Each hand of our show robot is built on a pair of these, 10 mm apart face to face, making 400 a year. They hold two servos and form the fixed thumb. Sizes are in mm from the elbow axis: x outward, z up.

Both cases, 20 wide, pass through both plates. The elbow servo runs from z 10.1 down to -30.3 at x 0, with M3 ear screws at x ±5, z 14.65 and -34.85. The finger servo runs from z -32.1 up to 8.3 at x 25, with ear screws at x 20 and 30, z 12.85 and -36.65. The leads leave at z 10.1 and -32.1 and turn along the cases, within 7 of those ends.

Shut, the fingers stand at x 23 and curl under from (7, -76) to (-6, -82). A 25 baton goes between them and the thumb. Stalled fingers press the thumb's end with 11 N. Children will touch these hands.

Everything this part holds passes straight through it, so a flat plate is enough. I mill it from 4 mm black ABS sheet with a 2 mm cutter and deburr it, because ABS melts under a laser and gives off hydrogen cyanide. The cutter leaves 1 mm radii in the windows' corners, which are drawn sharp; the cases' corners are rounded by 1 mm too, so they still pass. The edges are blunter than thin metal's where children touch them, and the outline's corners are rounded.

Two windows of 20.6 x 41 mm take the servo cases, with a 4.4 mm web between them. A slot 4 mm wide runs on from each window's lead end, to let the lead turn along the case. The outline leaves 2 mm beyond each slot.

The thumb grows out of the same plate, so it needs no joint. It is 12 mm wide and ends at z -79, just where the shut fingers curl under. Its inner edge lies near x 3, which leaves about 20 mm to the fingers, so a 25 mm baton is gripped before they close fully. With 11 N at the end, 35 mm from the root, one plate alone sees 385 ÷ (4 × 12² ÷ 6) = 4 MPa. Two holes in the thumb take spacer screws that tie the pair.

The model, in CadQuery:

```python
"""Palm plate. Two of these hold the elbow and finger servos back to front, and end in the fixed thumb.
Drawn flat from the elbow axis: x is the brief's x, y is the brief's z, and z is the thickness."""

import cadquery as cq

M3_HOLE = 3.4
SERVO_MID = 10.1  # from the axis to the case's middle, and to its short end
EAR_PITCH, EAR_ACROSS = 49.5, 10
LEAD_NOSE = 2
WINDOW_L, WINDOW_W = 41, 20.6
HAND_T = 4
GRIP_AT = (25, -22)
LEAD_SLOT_W, LEAD_SLOT_TO = 4, 17  # from a servo's axis, for its lead turned along the case
PALM_OUTLINE = [(-14.5, 19), (-14.5, -41), (-8.5, -44), (-10.5, -79), (1.5, -79), (3.5, -44), (9, -41), (41, -41), (41, 19)]
THUMB_HOLES = [(-3, -52), (-4.5, -73)]

SERVO_MIDS = [(0, -SERVO_MID), (GRIP_AT[0], GRIP_AT[1] + SERVO_MID)]
LEADS = [(0, SERVO_MID), (GRIP_AT[0], GRIP_AT[1] - SERVO_MID)]

palm = cq.Workplane("XY").polyline(PALM_OUTLINE).close().extrude(HAND_T).edges("|Z").fillet(4)

windows = cq.Workplane("XY").pushPoints(SERVO_MIDS).rect(WINDOW_W, WINDOW_L).extrude(HAND_T)
palm = palm.cut(windows)
for x, y in SERVO_MIDS:
    ears = (
        cq.Workplane("XY", origin=(x, y, 0))
        .rarray(EAR_ACROSS, EAR_PITCH, 2, 2)
        .circle(M3_HOLE / 2)
        .extrude(HAND_T)
    )
    palm = palm.cut(ears)

# the lead's grommet and the lead pass here
grommets = cq.Workplane("XY").pushPoints(LEADS).rect(6, 2 * (LEAD_NOSE + 0.5)).extrude(HAND_T)
lead_slots = (
    cq.Workplane("XY")
    .pushPoints(LEADS)
    .rect(LEAD_SLOT_W, 2 * (LEAD_SLOT_TO - SERVO_MID))
    .extrude(HAND_T)
    .edges("|Z")
    .fillet(1)
)
palm = palm.cut(grommets).cut(lead_slots)

thumb_holes = cq.Workplane("XY").pushPoints(THUMB_HOLES).circle(M3_HOLE / 2).extrude(HAND_T)
result = palm.cut(thumb_holes)
```
